A servo motor needs a plate for its type, ratings and serial number, readable from above for the motor's life. It goes on a painted aluminium face, on a flat strip 42 mm wide between grooves. Measured from the body's front end, the strip is free from 0 to 71 mm, where the power socket's base begins. At 54 mm, on the centre line, is an M4 set screw just under the surface, which users must not be tempted to turn, so the plate should hide it. The motor gets warm, oily and hosed down. We need 20,000 a year.

The plate carries no load; it has to stay stuck and legible. Self-adhesive polyester, 0.2 mm thick, does that on a warm painted face, and a steel-rule die cuts it.

It is 40 mm across, which leaves 1 mm to each groove, so no edge bridges a hollow where water could get under it. Along the motor it is 26 mm: room for the text, and enough to cover the set screw with a wide margin of adhesive all round while stopping short of the socket's base. The corners are rounded to 1.5 mm, because a sharp corner is where a label starts to peel.

The model, in build123d:

```python
"""Rating label, drawn about its own centre, which lies 57 mm from the body's front end; X runs along the motor, and the adhesive side is at z = 0."""

from build123d import *

LABEL = (26, 40)
LABEL_T = 0.2


def outline(points, plane=Plane.XY):
    """A face from corners (x, y) or (x, y, radius)."""
    with BuildSketch(plane) as sketch:
        with BuildLine():
            FilletPolyline(*[p[:2] for p in points], radius=[p[2] if len(p) > 2 else 0 for p in points], close=True)
        make_face()
    face = sketch.sketch.face()
    return face if face.normal_at().dot(plane.z_dir) > 0 else -face


def label_corners():
    return [(x * LABEL[0] / 2, y * LABEL[1] / 2, 1.5) for x, y in ((1, 1), (-1, 1), (-1, -1), (1, -1))]


with BuildPart() as label:
    extrude(outline(label_corners()), LABEL_T)

result = label.part
```
